At the tail of a robot joint's motor, one small part must turn a magnetic code ring with the shaft and also hold the outer ring of a bearing that steadies a cable tube on the same axis. Let z = 0 be the rear face of the brake, with +z into it. The hollow shaft, of 7075 aluminium, ends in a 15.02 mm seat from z = 1 to a shoulder at z = 6, inside the brake's 23 mm bore; the code ring, 44 mm outside and 32.5 mm inside, must have its front face at z = −3; the bearing is 18 mm outside and fills z = 0 to −4; and a fixed bracket leaves a radius of 23 mm free. Speed reaches 4,000 rpm, run-out spoils the angle reading, and 1,200 are needed a year.

Run-out matters most, so I make the hub one turned piece. The code ring's spigot and the bearing's seat open towards the same end, and the shaft's bore can be reached from there too. All three are cut in a single clamping, because the bore is what sets the other two true to the shaft.

The material is 7075-T6, the shaft's own alloy, so the press fit does not loosen as the motor warms. A 15 mm bore grips the shaft with 0.02 mm of interference and is pushed up to the shoulder, which sets the height of the code ring.

Within the brake the hub is 22 mm across, 0.5 mm clear all round. Behind it a 2 mm web spreads to 44 mm, 1 mm off the brake and 1 mm inside the bracket, and backs the whole code ring. A spigot 1 mm high, 0.03 mm under the ring's bore, centres it for bonding. The bearing sits in a 17.99 mm seat, 4 mm deep, against a 1 mm ledge that touches only its outer ring. This press fit does loosen with heat: aluminium outgrows the bearing's steel by about 11.5 millionths a kelvin, so on 18 mm the 0.01 mm of squeeze is gone after some 48 K of warming, and the ring can creep. The press alone therefore does not hold it in a hot drive, so the outer ring is also bonded into its seat with retaining compound. This is brushed thinly on the seat's wall near its mouth, away from the ledge, to keep it out of the balls. The press centres the ring while the compound cures. A worn bearing is then replaced together with its hub.

The part in build123d (millimetres):

```python
"""Encoder hub."""

import math
from types import SimpleNamespace as Sizes
from build123d import *

FIT = 0.03
SMALL = Sizes(frame=17, od=84, ft=7, pcd=74, m=3, body=64, depth=28.5, out_z=20, length=56.5, bore=19, shaft=24, out_d=54, out_pcd=40, in_d=32, in_pcd=25.5, in_m=3,
              stator=60, stack=10, stack_top=-39, ends=4.5, air_d=43, hub=33, rim=1.8, slots=18, poles=20,
              sleeve=68, can=65, flange=3, land=12, web=7, brake=60, brake_h=16, flange_screw=16, out_screw=12, in_screw=20, keeper=(2, 8),
              series="hollow unit", ratio=80, efficiency=0.7, gear_nm=(22, 43), motor_nm=0.5, motor_amps=5.5, rpm=4000, brake_nm=0.6, grams=(680, 200, 120, 140, 54, 190, 22))
TUBE_BEARING = Sizes(bore=12, od=18, width=4, inner=13.9, seat=17.99)  # 6701, in an M6 seat
TAIL = Sizes(bore=13, shoulder=19.5, flats=15.6, hexagon=10, end=15, end_length=5)  # the rotor shaft's rear end: a hexagon for the brake, then a seat for the encoder hub
ENCODER = Sizes(hub=22, web=(1, 3), track=7.5, gap=0.5, output_d=31, motor_bore=32.5, motor_d=44, head=(6, 7), heads=(12, -12, 19))  # heads: where the read heads stand; the one at 19 reads this hub's code ring


def turned(profile, plane=Plane.XY, mode=Mode.ADD):
    """Revolves (r, z) points about the plane's normal."""
    section = Face(Wire.make_polygon([plane.from_local_coords((r, 0, z)) for r, z in profile]))
    revolve(section, Axis(plane.origin, plane.z_dir), mode=mode)


def broken(profile):
    """A profile whose points (r, z, c) are chamfered by c."""
    out = []
    for k, (r, z, *c) in enumerate(profile):
        for other in (profile[k - 1], profile[(k + 1) % len(profile)]) if c else ():
            share = c[0] / math.hypot(other[0] - r, other[1] - z)
            out.append((r + (other[0] - r) * share, z + (other[1] - z) * share))
        if not c:
            out.append((r, z))
    return out


def encoder_hub_profile():
    """Z = 0 is the brake's rear face. It is pressed up to the shaft's hexagon, and carries the motor's code ring and the cable tube's bearing."""
    # The bore, the bearing's seat and the code ring's spigot are cut in a single clamping. The bearing's outer ring is pressed in and bonded with retaining compound.
    e, b, front = ENCODER, TUBE_BEARING, SMALL.brake_h - TAIL.hexagon
    return broken([(TAIL.end / 2, front, 0.2), (e.hub / 2, front, 0.3), (e.hub / 2, -e.web[0]), (e.motor_d / 2, -e.web[0]), (e.motor_d / 2, -e.web[1]), ((e.motor_bore - FIT) / 2, -e.web[1]),
                   ((e.motor_bore - FIT) / 2, -b.width, 0.3), (b.seat / 2, -b.width, 0.3), (b.seat / 2, 0), (b.seat / 2 - 1, 0), (b.seat / 2 - 1, 0.5), (TAIL.end / 2, 0.5)])


with BuildPart() as part:
    turned(encoder_hub_profile())

result = part.part
```
